- Carries the stepper that drives a lift's ball screw, and closes the front of the drive housing.
- Datum: x from the centre line, z from the underside of the lift's base, y from the plate's back.
- Motor in front: axis at z = 34, pilot Ø38.1, four Ø5.1 flange holes at ±23.57 for M5 screws that reach 9 mm past the flange. It weighs 1.05 kg and gives 1.2 N m.
- Base behind: M5 threads at x = ±35, z = 6.5.
- Bearing block behind: two Ø4 dowels at x = ±26.5, z = 17.25, standing 6 mm past the plate's back. They set the motor in line with the screw.
- A Ø20 coupling passes on the motor's axis.
- Cover behind: 100 wide, standing on the base from z = 12 to 67, upper corners R7. The base under it is 100 wide too.
- Connector box in front: M2.5 threads at x = 39.5, z = 27.5 and 40.5; the sensor leads pass to it at x = 34.5, z = 34, in a press-in silicone sleeve for a Ø4.5 hole, bore 3, 12 long.
- Yearly need: 150.

Alignment is the point here: the motor's pilot must sit true to two dowels. I mill the plate from 6061-T6 and bore the pilot to Ø38.15 right through, which also lets the coupling pass. The dowel holes are reamed to Ø4.03 and 6.5 mm deep, so the plate slips over the pins without bottoming.

Thickness is 11 mm. The motor's M5 screws then find 9 mm of thread, nearly two diameters. The two screws into the base sink 5.2 mm, which hides their heads and leaves 5.8 mm under them. The box is screwed on from behind through counterbored holes, so nothing shows in front, and a Ø4.5 hole holds the sleeve that the sensor leads pass through.

The outline follows the cover and the base under it, together 100 x 67 with R7 shoulders, and has a 1 mm chamfer on the front edge. Between each dowel hole and the nearest motor thread 2.9 mm of metal is left.

CAD program (CadQuery, mm):

```python
"""Motor plate. Here y counts from the lift's middle: the plate's back lies at y = -126, its front at y = -137."""

from math import radians, tan
import cadquery as cq

CLEARANCE = {2: 2.4, 2.5: 2.9, 3: 3.4, 4: 4.5, 5: 5.5, 6: 6.6}
COUNTERBORE = {2.5: 5, 3: 6, 4: 7.5, 5: 9.5, 6: 11}
POINT = 0.5 / tan(radians(59))  # a drill point's length over its diameter
LEAD_IN = 0.3
SLIP = 0.05
PIN_PLAY = 0.03
LEAD_BUSH = (3, 4.5, 12)

NEMA23_HOLES, NEMA23_PILOT = 47.14, 38.1
LIFT_BOX = (19, 42)
BOX_SCREWS = 6.5
BOX_WAY = 4.5
WAY_D = LEAD_BUSH[1]
LIFT_BASE_T = 12
HOUSING_X, HOUSING_Y, HOUSING_TOP, HOUSING_R, MOTOR_PLATE_T, SCREW_Z = 50, -126, 67, 7, 11, 34
PLATE_SCREWS = (35, 6.5)
LIFT_BOX_X = 30
SUPPORT_FOOT = (31.5, -114, 22.5)
SUPPORT_LEG, SUPPORT_SEAT = 10, 9.5  # the foot's two legs, and how deep the motor plate's dowels sit in them
LIFT_MOTOR_Y = HOUSING_Y - MOTOR_PLATE_T
DOWEL = (4, 16)


def both(half):
    return -half, half


def pairs(half_x, half_y):
    return [(x, y) for x in both(half_x) for y in both(half_y)]


LEG_POINTS = [(x, (LIFT_BASE_T + SUPPORT_FOOT[2]) / 2) for x in both(SUPPORT_FOOT[0] - SUPPORT_LEG / 2)]
PLATE_EDGE = 1

front = cq.Workplane("XZ", origin=(0, LIFT_MOTOR_Y, 0))  # local (x, z)
back = cq.Workplane("ZX", origin=(0, HOUSING_Y, 0))  # local (z, x)

# the drive housing's section, with round shoulders
plate = (
    cq.Workplane("XZ", origin=(0, HOUSING_Y, 0))
    .rect(2 * HOUSING_X, HOUSING_TOP, centered=(True, False))
    .extrude(MOTOR_PLATE_T)
    .edges("|Y and >Z")
    .fillet(HOUSING_R)
    .faces("<Y")
    .edges()
    .chamfer(PLATE_EDGE)
)

# pilot, NEMA 23
pilot_d = NEMA23_PILOT + SLIP
plate = plate.copyWorkplane(front).pushPoints([(0, SCREW_Z)]).cskHole(pilot_d, pilot_d + 2 * LEAD_IN, 90)

# motor, M5 threads at their full diameter
motor_points = [(x, SCREW_Z + z) for x, z in pairs(NEMA23_HOLES / 2, NEMA23_HOLES / 2)]
plate = plate.copyWorkplane(front).pushPoints(motor_points).hole(5)

# base
base_points = [(x, PLATE_SCREWS[1]) for x in both(PLATE_SCREWS[0])]
plate = plate.copyWorkplane(front).pushPoints(base_points).cboreHole(CLEARANCE[5], COUNTERBORE[5], 5.2)

# sensor leads
plate = plate.copyWorkplane(front).pushPoints([(LIFT_BOX_X + BOX_WAY, SCREW_Z)]).hole(WAY_D)

# box
box_points = [(SCREW_Z + z, LIFT_BOX_X + LIFT_BOX[0] / 2) for z in both(BOX_SCREWS)]
plate = plate.copyWorkplane(back).pushPoints(box_points).cboreHole(CLEARANCE[2.5], COUNTERBORE[2.5], 3)

# dowels: drilled, then reamed
dowel_d = DOWEL[0] + PIN_PLAY
dowel_depth = DOWEL[1] - SUPPORT_SEAT
drill_d = round(dowel_d - 0.2, 1)
drill_depth = dowel_depth + 0.6
dowel_hole = (
    cq.Workplane("XY")
    .polyline([
        (0, 0),
        (dowel_d / 2 + LEAD_IN, 0),
        (dowel_d / 2, -LEAD_IN),
        (dowel_d / 2, -dowel_depth),
        (drill_d / 2, -dowel_depth),
        (drill_d / 2, -drill_depth),
        (0, -drill_depth - POINT * drill_d),
    ])
    .close()
    .revolve(360, (0, 0, 0), (0, 1, 0))
)
for x, z in LEG_POINTS:
    plate = plate.cut(dowel_hole.translate((x, HOUSING_Y, z)))

result = plate
```
